- Lid that the owner swings up to tip out a robot vacuum's dust bin, then snaps shut.
- Datum: floor plane, middle of the robot's axle; y to the rear, z up.
- Lies in a recess 144.6 mm wide that ends at y = 145.3. Two notches in the recess's rear edge, 24 mm wide at x = ±40 and reaching y = 155, let a fingernail under the lid. The robot's roof is at z = 74.5.
- Foam, 3 mm thick, lies on a ledge at z = 70.2 round an opening of 133 × 70.5 mm, y 69 to 139.5. It wants about 1 mm of squeeze.
- Hinge slots at |x| 72.3 to 75.8, z 70.2 to 72.8, are closed at the rear at y = 61.4. The pins go in from the front; the bin's front wall then shuts them in at y = 58.8.
- To snap on: a fixed rib, |x| < 9, front face at y = 139.6, lower edge at z = 61.
- Suction below: up to 7 kPa.
- Opened every few days, washed now and then. 300,000 a year.

Snapping shut for years needs a tough, springy plastic, so the lid is polycarbonate. One injection moulding includes the hinge pins and the catch.

The plate lies from z = 72.2 to 74.2. It squeezes the foam from 3 to 2 mm and stays under the roof. Suction presses it down with up to 0.007 × 133 × 70.5 = 66 N, which helps the seal. Four ribs, 4.5 mm deep, run from front to rear and make the plate more than three times as stiff there.

The pins are 2.4 mm across and reach x = ±75.5.

The catch is a tongue 12 mm wide, which tapers from 1.4 mm thick at the root to 0.7 mm at the barb. Its barb overlaps the rib by 0.7 mm, some 12 mm below the plate. It hangs below the hinge, so it swings rearward as it rises: its corner is 81.0 mm from the pins' axis and the opening's rear edge 79.4 mm, so it must bend by 1.6 mm to get past. That would strain the root of an even 1.4 mm tongue by 1.5 × 1.4 × 1.6 / 12² = 2.3%. Polycarbonate takes about 2.4% repeatedly, and only at a rounded root, so an even tongue has no margin. The taper brings the strain down to 0.92 × 1.4 × 1.6 / 12² = 1.4%. The root has a radius of 0.6 mm on both faces, and so has the corner where the barb begins. The barb slopes both ways, so a pull opens it without a button. The tongue stands 0.75 mm ahead of the opening's rear edge: its lower end, 79.05 mm from the pins' axis, then passes inside that edge as the lid shuts, and the barb's slope does the bending. Further back, the end would land on the ledge.

The model, in build123d:

```python
"""Bin lid. It swings up for tipping out and washing; the filter is then pushed out from inside. The catch's barb slopes both ways."""

import math
from build123d import *

DRAFT = 0.6
WALL = 2
BIN_TOP = 72.2
BIN_LID = (72, 145)
BIN_MOUTH = (-66.5, 69, 66.5, 139.5)
LID_HINGE = (60.1, 71.5)
LID_PIN = 2.4
CATCH_Z = 61
ADD = Mode.ADD
SIDE, FRONT = Plane.YZ, Plane.XZ  # sketches in (y, z) drawn along x, and in (x, z) drawn along y
FAR = 500


def both(points):
    """The points and their mirror images across the middle."""
    return [(side * x, *rest) for x, *rest in points for side in (1, -1)]


def discs(d, *centres):
    with BuildSketch() as s:
        with Locations(*(centres or [(0, 0)])):
            Circle(d / 2)
    return s.sketch


def rect(x0, y0, x1, y1, r=0):
    with BuildSketch() as s:
        with Locations(((x0 + x1) / 2, (y0 + y1) / 2)):
            RectangleRounded(abs(x1 - x0), abs(y1 - y0), r) if r else Rectangle(abs(x1 - x0), abs(y1 - y0))
    return s.sketch


def rects(w, h, centres, r=0):
    with BuildSketch() as s:
        with Locations(*centres):
            RectangleRounded(w, h, r) if r else Rectangle(w, h)
    return s.sketch


def outline(*corners):
    """A polygon; a third number rounds that corner."""
    points = [c[:2] for c in corners]
    if sum(a[0] * b[1] - a[1] * b[0] for a, b in zip(points, points[1:] + points[:1])) < 0:
        points.reverse()
    with BuildSketch() as s:
        Polygon(*points, align=None)
        for x, y, r in (c for c in corners if len(c) == 3):
            fillet(s.vertices().sort_by_distance((x, y, 0))[0], r)
    return s.sketch


def prisms(sketches, start, end, draft=0.0, on=Plane.XY):
    """The sketches drawn out from start to end. They have their size at start; a positive draft thins them toward end."""
    start, end = (-start, -end) if on is FRONT else (start, end)
    way, solids = math.copysign(1, end - start), []
    for sketch in sketches if isinstance(sketches, list) else [sketches]:
        for face in sketch.faces():
            solid = Solid.extrude(face if face.normal_at().Z > 0 else -face, (0, 0, end - start))
            if draft:
                walls = [f for f in solid.faces() if abs(f.normal_at().Z) < 0.5]
                solid = solid.draft(walls, Plane(origin=(0, 0, 0), z_dir=(0, 0, way)), draft)
            solids.append(solid.moved(on.location * Pos(0, 0, start)))
    return solids


def pad(sketches, start, end, draft=0.0, on=Plane.XY, mode=ADD):
    add(prisms(sketches, start, end, draft, on), mode=mode)


def ribs(sketches, root, top, on=Plane.XY):
    """Ribs and posts that have the sketch's size at their top, and thicken toward the root."""
    pad(sketches, top, root, -DRAFT, on)


def common(first, *others):
    for other in others:
        first = (first & other).solids()[0]
    return first


CATCH_HALF, CATCH_Y = 6, (BIN_MOUTH[3] - 2, BIN_MOUTH[3] - 0.2)

(half, rear), (y, z), (front, back) = BIN_LID, LID_HINGE, CATCH_Y
with BuildPart() as p:
    pad(outline((-half, y + 1.5), (half, y + 1.5), (half, rear, 4), (-half, rear, 4)), BIN_TOP, BIN_TOP + WALL)
    pad(rect(y, z - 0.6, y + 3.2, z + 1), -half, half, 0, SIDE)
    pad(discs(LID_PIN, LID_HINGE), -half - 3.5, half + 3.5, 0, SIDE)
    ribs(rects(1.2, 54, both([(x, (BIN_MOUTH[1] + BIN_MOUTH[3]) / 2) for x in (16, 44)])), BIN_TOP, BIN_TOP - 4.5)
    # the catch: a tongue that tapers to half its thickness at the barb; its head lies in the plate, so that the root can be rounded
    inside = BIN_TOP + WALL / 2
    catch = outline((front - 1.15, inside), (front + 2.25, inside), (front + 2.25, BIN_TOP), (front + 1.25, BIN_TOP, 0.6), (front + 0.65, CATCH_Z + 1.45, 0.6),
                    (back + 1, CATCH_Z - 0.7), (back + 1, CATCH_Z - 1.1), (front + 0.4, CATCH_Z - 3.5), (front, CATCH_Z - 3.5), (front - 0.15, BIN_TOP, 0.6), (front - 1.15, BIN_TOP))
    add(common(prisms(catch, -FAR, FAR, 0, SIDE)[0], prisms(rect(-CATCH_HALF, 0, CATCH_HALF, FAR), inside, CATCH_Z - 4, DRAFT)[0]))

result = p.part
```
